Design the rotating body of a direct-drive wheel motor for a floor robot. z runs outward along the axle from the middle of the tread.

- Tyre: polyurethane, 90 outside, 35 wide, moulded onto this part. It must not creep round or sideways.
- Rotor ring: 68 outside, z = -12 to 8, bonded in. It has to run true to the bearing, since the motor's air gap is 0.5 mm.
- Outer bearing: 6001, 28 x 8, inner side at z = 11.
- Inboard, a cover carrying the second bearing closes the mouth at z = -19. It centres on 68 and has six M3 screws on a 74 circle.
- Outboard, a hub cap centres on 34, rests at z = 25 and is held by one central M4 screw.
- Torque 1.2 N m, 3 N m peak; 533 rpm; about 70 N on the tread.
- Dry hall with dust; 6,000 a year.

The 0.5 mm air gap decides the process. Rotor bore, bearing seat and tyre seat are turned in one chucking from 6061 bar, so they share one axis.

The outside is 80, which leaves 5 mm of tyre and a 6 mm wall round the rotor for the cover's M3 threads. The rotor stops on a step at z = 8. The bearing is pressed against a 24 mm lip, and the closed end behind it takes the M4 thread.

A bond alone should not carry the tyre's torque. Twelve flutes, 1.5 deep and 29 long, are milled across the seat. At 3 N m each takes 3 / 0.039 / 12 = 6.4 N. The two rings that cross it leave 1.5 x 29 - 2 x 4 x 1 = 35.5 mm2 of flank, which makes 0.18 MPa. The flutes lie between the cover's screws, so they do not cut into the threads. Two turned rings, 4 wide and 1 deep, hold the tyre sideways.

CAD program (build123d, mm):

```python
"""Wheel hub."""

import math
from build123d import *

BEARING_D = 28
BEARING_W = 8
SEAT_D = BEARING_D - 0.02
BEARING_LIP_D = 24
LEAD_IN = 0.5
TYRE_W = 35
TYRE_KEY_Z, TYRE_KEY_W, TYRE_KEY_DEPTH = 8, 4, 1  # two rings hold the tyre sideways
FLUTES, FLUTE_D, FLUTE_DEPTH, FLUTE_L = 12, 10, 1.5, 29  # flutes across its seat carry the torque: 0.18 MPa on their flanks at 3 N m
HUB_D, HUB_BORE, HUB_MOUTH = 80, 68, -19
NOSE_D, NOSE_Z = 34, 25
OUTER_BEARING_Z = 11
ROTOR_Z, ROTOR_L = -12, 20
LID_PCD, LID_SCREWS = 74, 6


def polar(radius, degrees, about=(0, 0)):
    return about[0] + radius * math.cos(math.radians(degrees)), about[1] + radius * math.sin(math.radians(degrees))


def bolt_circle(diameter, count, start=0, about=(0, 0)):
    return [polar(diameter / 2, start + 360 * k / count, about) for k in range(count)]


def level(z):
    return Plane.XY.offset(z)


def chamfered(*points):
    """A turned section as (radius, z), from corners (diameter, z) or (diameter, z, chamfer)."""
    places, section = [Vector(p[0] / 2, p[1]) for p in points], []
    for k, (p, at) in enumerate(zip(points, places)):
        section += [at + (near - at).normalized() * p[2] for near in (places[k - 1], places[(k + 1) % len(places)])] if len(p) > 2 else [at]
    return [(p.X, p.Y) for p in section]


def turned(section):
    with BuildPart() as piece:
        with BuildSketch(Plane.XZ):
            Polygon(*section, align=None)
        revolve(axis=Axis.Z)
    return piece.part


def tube(outside, bore, z, length):
    return turned(chamfered((bore, z), (outside, z), (outside, z + length), (bore, z + length)))


def drilled(d, depth, thread=0, thread_depth=0):
    """A blind hole down from z = 0, with the point of a 140 degree drill and its thread."""
    mouth = [(thread, 0), (thread, -thread_depth), (d, -thread_depth)] if thread else [(d, 0)]
    return turned(chamfered((0, 0), *mouth, (d, -depth), (0, -depth - d / 2 * math.tan(math.radians(20)))))


HUB_SECTION = chamfered((0, NOSE_Z), (NOSE_D - 0.06, NOSE_Z, LEAD_IN), (NOSE_D - 0.06, TYRE_W / 2), (HUB_D, TYRE_W / 2), (HUB_D, HUB_MOUTH, LEAD_IN),
                        (HUB_BORE, HUB_MOUTH, LEAD_IN), (HUB_BORE, ROTOR_Z + ROTOR_L), (HUB_BORE - 4, ROTOR_Z + ROTOR_L), (HUB_BORE - 4, OUTER_BEARING_Z),
                        (SEAT_D, OUTER_BEARING_Z, LEAD_IN), (SEAT_D, OUTER_BEARING_Z + BEARING_W), (BEARING_LIP_D, OUTER_BEARING_Z + BEARING_W),
                        (BEARING_LIP_D, OUTER_BEARING_Z + BEARING_W + 0.5), (0, OUTER_BEARING_Z + BEARING_W + 0.5))
FLUTES_AT = bolt_circle(HUB_D + FLUTE_D - 2 * FLUTE_DEPTH, FLUTES, 180 / FLUTES)  # between the cover's screws
LID_HOLE = (2.5, 9, 3, 7)  # drill, its depth, thread, its depth


def tyre_keys():
    """The rings and flutes in the hub that the tyre fills."""
    with BuildPart() as keys:
        for s in (1, -1):
            add(tube(HUB_D, HUB_D - 2 * TYRE_KEY_DEPTH, s * TYRE_KEY_Z - TYRE_KEY_W / 2, TYRE_KEY_W))
        with BuildSketch(level(TYRE_W / 2)):
            with Locations(*FLUTES_AT):
                Circle(FLUTE_D / 2)
            Circle(HUB_D / 2, mode=Mode.INTERSECT)
        extrude(amount=-FLUTE_L)
    return keys.part


with BuildPart() as hub:
    add(turned(HUB_SECTION))
    add(tyre_keys(), mode=Mode.SUBTRACT)
    Hole(4 / 2)
    with Locations(-level(HUB_MOUTH)), PolarLocations(LID_PCD / 2, LID_SCREWS):
        add(drilled(*LID_HOLE), mode=Mode.SUBTRACT)

result = hub.part
```
